Backs and covers one charging contact on a mower's nose; one on each side. Datum: middle of the holder's inner edge, on the shelf it stands on; x outward, z up.
- Shelf: 2.5 mm thick, ending at about x 15 in the middle, beyond which strip and holder overhang; with 3.6 mm holes at x 4.5, y ±13 for 2.9 mm screws from below.
- Contact: bronze strip 0.5 mm thick and 50 mm long. It lies on the shelf from x 0.5, bends up with a 1.5 mm inside radius, and stands with its inner face at x 23.8 up to z 4.6.
- The dock's jaw presses on the strip's outer face with up to 10 N, and slides along it on entry.
- Room: 57.3 mm along y at the shelf, widening to 61 mm at the top; 12 mm high.
- Sun and rain; visible.
- Two per mower, 40,000 a year.

The strip alone is strong enough for the jaw, but not stiff enough: 10 N at its top edge, taken by only 5 mm of its length, gives 10 × 4.6 / (5 × 0.5² / 6) = 220 MPa, which hard-rolled phosphor bronze bears, but moves that edge by 10 × 4.6² × (4.6 / 3 + 9) / (110,000 × 5 × 0.5³ / 12) = 0.4 mm, mostly through the 9 mm of its flat that overhang the shelf. So the holder fills the space behind it, stops it after about 0.2 mm and takes harder knocks. Its outer edge lies about 0.2 mm behind the upright face and rises just above it, so a knock cannot fold the strip inward. The strip's top edge stays bare, but lies along the jaw's way.

It is a wing about 55 × 24 mm, 9 mm high inside and falling to 5 mm at the contact. At each end a cheek just beyond the strip, from y ±25.2, reaches out to x 24.2 and slopes back at 45° to the wing's end, to lead the jaw on. Ends only cut back toward the strip would stand at 67° to the jaw's way, and the strip's square ends would jut about 1.2 mm past the holder's rounded corners, where the jaw can catch. The cheeks stand about as far out as the strip does when it is pressed home, so they don't hold the jaw off it. Unpressed, the strip stands 0.1 to 0.25 mm further out, so its designer is asked for a 0.3 mm rounding on its end edges. The slope begins at x 22.4, so the dock's designer is asked to let the jaw meet the wing no further in than x 22.5. A 1.5 mm step under the outer edge clears the strip's bend.

Two screws from below clamp holder, strip and shelf together, with nothing to see from above. Their 2.3 mm holes stop about 1.4 mm under the surface. Hollows in the underside thin the rest, against sink marks. The outermost, from x 18 to 20.5 and up to z 3.5, leaves about 3.5 mm at most above and behind it; without it the outer bar would be solid from x 16.5, up to 5.8 mm thick, and would sink in plain view. It and the long hollow beside it are 50 mm long, which leaves 2.7 mm at the ends; with hollows of 46 mm these would be solid for 4.7 mm.

ASA keeps its colour in the sun. The wing is symmetrical end to end, so one moulding, turned round, serves both sides.

The part in CadQuery (millimetres):

```python
"""Contact holder. The wing on the nose that carries a charging strip."""

import math
import cadquery as cq

TALL_DRAFT = 0.7
PILOT_FINE = 2.3
CONTACT_L = 56
CONTACT_W = 24
CONTACT_SCREW = (4.5, 13)
STRIP_T = 0.5
STRIP_L = 50
STRIP_R = 1.5
STRIP_X = (0.5, CONTACT_W - 0.2)
CHEEK_Y = STRIP_L / 2 + 0.2  # the cheeks that lead the jaw on begin here, just beyond the strip


def lean(height, draft):
    return abs(height) * math.tan(math.radians(draft))


def pocket(w, l, x, y, radius, top):
    """A rounded pocket from the underside that narrows toward its top."""
    outline = cq.Sketch().rect(w, l).vertices().fillet(radius)
    return cq.Workplane("XY", origin=(x, y, STRIP_T)).placeSketch(outline).extrude(top - STRIP_T, taper=3)


def contact_screws():
    return [(CONTACT_SCREW[0], s * CONTACT_SCREW[1]) for s in (-1, 1)]


def strip_rebate():
    """Room between the cheeks for the strip's upright, which widens upward, and for its bend."""
    spread = 2 * lean(10, 2)
    upright = (
        cq.Workplane("YX", origin=(CONTACT_W + 1.7, 0, 10))
        .rect(2 * CHEEK_Y + spread, 4 + spread)
        .extrude(10, taper=2)
    )
    bend = (
        cq.Workplane("XY")
        .box(4, 2 * CHEEK_Y, STRIP_R, centered=(False, True, False))
        .translate((STRIP_X[1] - STRIP_R, 0, STRIP_T))
    )
    return upright, bend


# Its outer corners are the cheeks, which slope at 45 degrees
wing = [
    (0, -CONTACT_L / 2),
    (CONTACT_W - 1.7, -CONTACT_L / 2),
    (CONTACT_W + 0.5, -CHEEK_Y - 0.6),
    (CONTACT_W + 0.5, CHEEK_Y + 0.6),
    (CONTACT_W - 1.7, CONTACT_L / 2),
    (0, CONTACT_L / 2),
]
wing_outline = cq.Workplane("XY").polyline(wing).close().offset2D(-0.3).val()
wing_sketch = cq.Sketch().face(wing_outline).vertices().fillet(0.7)

crown = (
    cq.Workplane("XZ")
    .polyline([(-1, 0), (CONTACT_W + 1, 0), (CONTACT_W + 1, 4.6), (12, 9), (-1, 9.4)])
    .close()
    .extrude(40, both=True)
    .edges(cq.selectors.NearestToPointSelector((12, 0, 9)))
    .fillet(12)
)

holder = (
    cq.Workplane("XY", origin=(0, 0, STRIP_T))
    .placeSketch(wing_sketch)
    .extrude(10 - STRIP_T, taper=2)
    .intersect(crown)
)

holder = holder.cut(pocket(2.5, CONTACT_L - 6, 19.25, 0, 0.8, 3.5))  # thins the outer bar
holder = holder.cut(pocket(7, CONTACT_L - 6, 13, 0, 2, 5))
for l, y in ((17, 0), (8, 21), (8, -21)):
    holder = holder.cut(pocket(6, l, 5.3, y, 1.5, 6.5))

pilots = cq.Workplane("XY").pushPoints(contact_screws()).circle(PILOT_FINE / 2).extrude(7.8, taper=TALL_DRAFT)
holder = holder.cut(pilots)

for room in strip_rebate():
    holder = holder.cut(room)

result = holder
```
